A robot vacuum's dust box lifts out and is emptied through its top, which this cover closes. x runs backward from the robot's centre, z up from the floor, mm.
- Box: rim at z 72, wall 1.6. Plan: x −24 to 2 at y ±38, then x 2 to 68 at y ±65, corners 4.
- Outer ledges: at x 14 and 46, 12 long, out to y ±66.25, undersides at z 58.15.
- Filter frame inside: x 33.5 to 50.5, top at z 69.9. Its foam tape, x 43.5 to 48.5, is 3 thick and must be squeezed to 2.1.
- Room around the box: y ±68.7, but ±71.7 from x 36.5 to 55.5. A lid closes above at z 78.
- Suction of 2.2 kPa pulls the cover inward.
- Opened by hand daily, without tools; the owner should see how full the box is.
- 100,000 a year.

The owner has to see the dust, so the cover is clear ABS, injection moulded, 1.6 mm thick. Suction presses it down with 0.0022 x 10,500 mm² = 23 N. That would bow a flat plate and change the squeeze on the foam, so a rib 12 mm deep crosses it just behind the filter. A 4 mm rim fits inside the box and is interrupted where the tape passes.

Four arms snap under the ledges. Each barb springs out 0.8 mm over a 14 mm arm, 1.7 mm thick: 1.5 x 1.7 x 0.8 / 14² = 1.0 % strain, which ABS takes repeatedly. The rear pair has flared tabs for the fingertips, in the wider part of the room, and square barbs that hold the cover over the tape. The front barbs are ramped and let go once the rear is free.

Slots through the plate above the barbs let the mould form them without slides. Two finger wells, 10 mm deep, leave a bar between them to pinch.

CAD program (build123d, mm):

```python
"""Bin cover."""

from build123d import *

SIDES = (-1, 1)
CUT = Mode.SUBTRACT
DRAFT = 0.6
BIN_FRONT = -24
BIN_STEP = 2
BIN_BACK = 68
BIN_Y = 65
SNOUT_Y = 38
BIN_TOP = 72
BIN_WALL = 1.6
FILTER_X = 33.5
FILTER_DEPTH = 17
FILTER_TAPE = (3, 5)
TAPE_X = 43.5
COVER_CLIPS, CLIP_TAB = (14, TAPE_X + FILTER_TAPE[1] / 2), (2.9, 7.5)  # the rear pair lies in line with the filter's tape; flare and length of its finger tabs
CLIP_Z = 58


def plan(points, radius=0):
    with BuildSketch() as outline:
        turn = sum(a[0] * b[1] - a[1] * b[0] for a, b in zip(points, [*points[1:], points[0]]))
        Polygon(*(points if turn > 0 else points[::-1]), align=None)
        if radius:
            fillet(outline.vertices(), radius)
    return outline.sketch


def oblong(x0, x1, y0, y1, radius=0):
    return plan([(x0, y0), (x1, y0), (x1, y1), (x0, y1)], radius)


def pad(x, y, length, width, radius=0):
    return oblong(x - length / 2, x + length / 2, y - width / 2, y + width / 2, radius)


def mirrored(half):
    """A closed run of points from its right half."""
    return [*half, *[(x, -y) for x, y in reversed(half) if y]]


def inset(outline, by):
    with BuildSketch() as smaller:
        add(outline)
        offset(amount=-by, kind=Kind.INTERSECTION)
    return smaller.sketch


def drafted(outline, z0, z1, draft=DRAFT):
    """The outline has its size at z0 and narrows by the draft toward z1."""
    solids = []
    for face in outline.faces():
        solid = Solid.extrude(Pos(0, 0, z0) * face, (0, 0, z1 - z0))
        if draft and abs(z1 - z0) > 3:
            walls = [f for f in solid.faces() if abs(f.normal_at().Z) < 0.5]
            solid = solid.draft(walls, Plane((0, 0, z0), z_dir=(0, 0, z1 - z0)), draft)
        solids.append(solid)
    return Part() + solids


def along(outline, x0, x1):
    """An outline in (y, z), drawn out from x0 to x1."""
    return Part() + [Solid.extrude(Pos(x0, 0, 0) * (Plane.YZ * face), (x1 - x0, 0, 0)) for face in outline.faces()]


def pull(outline, z0, z1, draft=DRAFT):
    add(drafted(outline, z0, z1, draft))


def sink(outline, z0, z1, draft=DRAFT):
    add(drafted(outline, z0, z1, draft), mode=CUT)


def bin_outline(grow=0.0, wider=0.0, front=BIN_FRONT, back=BIN_BACK):
    half = [(front - grow, SNOUT_Y + grow), (BIN_STEP - grow, SNOUT_Y + grow), (BIN_STEP - grow, BIN_Y + grow + wider), (back + grow, BIN_Y + grow + wider)]
    return plan(mirrored(half), 4)


top, arm, thick, end = BIN_TOP + BIN_WALL, BIN_Y + 1.5, 1.7, CLIP_Z - 2.5
grips = oblong(-6, 22, 3, 27, 4) + oblong(-6, 22, -27, -3, 4)
barb = lambda ramp: ((-1.05, CLIP_Z - ramp), (-0.18, CLIP_Z + ramp / 4), (-0.02, BIN_TOP), (0.5, BIN_TOP), (0.5, end + 0.1), (0.15, end + 0.1), (-1.05, CLIP_Z - 0.5 - ramp / 2))
(front, rear), (flare, length) = COVER_CLIPS, CLIP_TAB
tab = ((0, BIN_TOP), (0.2, end), (0.2 + flare, end - length), (thick + flare, end - length + 0.6), (thick + 0.2, end + 0.3), (thick, BIN_TOP))
with BuildPart() as cover:
    pull(bin_outline() + [pad(x, 0, 16, 2 * (arm + thick)) for x in COVER_CLIPS], BIN_TOP, top)
    pull(bin_outline(-BIN_WALL - 0.15) - bin_outline(-2 * BIN_WALL - 0.15) - pad(rear, 0, FILTER_TAPE[1] + 0.6, 160), BIN_TOP, BIN_TOP - 4)
    pull(pad(FILTER_X + FILTER_DEPTH + 3.5, 0, 1.4, 2 * (BIN_Y - 1.5 * BIN_WALL)), BIN_TOP, BIN_TOP - 12)  # keeps the cover flat on the filter's tape
    pull(inset(grips, -1.5), BIN_TOP, top - 11.5, 3)
    sink(grips, top, top - 10, 3)
    # clips on the bin's ledges: fingertips spread the rear pair by its tabs, and the ramped front pair then lets go
    for side in SIDES:
        beside = lambda section: plan([(side * (arm + u), z) for u, z in section])
        pull(oblong(front - 8, front + 8, side * arm, side * (arm + thick)), BIN_TOP, end)
        add(along(beside(tab), rear - 8, rear + 8) & drafted(pad(rear, 0, 16, 160), BIN_TOP, end - length))
        for x, ramp in zip(COVER_CLIPS, (0.7, 0)):
            add(along(beside(barb(ramp)), x - 4, x + 4))
            sink(oblong(x - 4.4, x + 4.4, side * (arm - 1.3), side * (arm - 0.02)), top, BIN_TOP)

result = cover.part
```
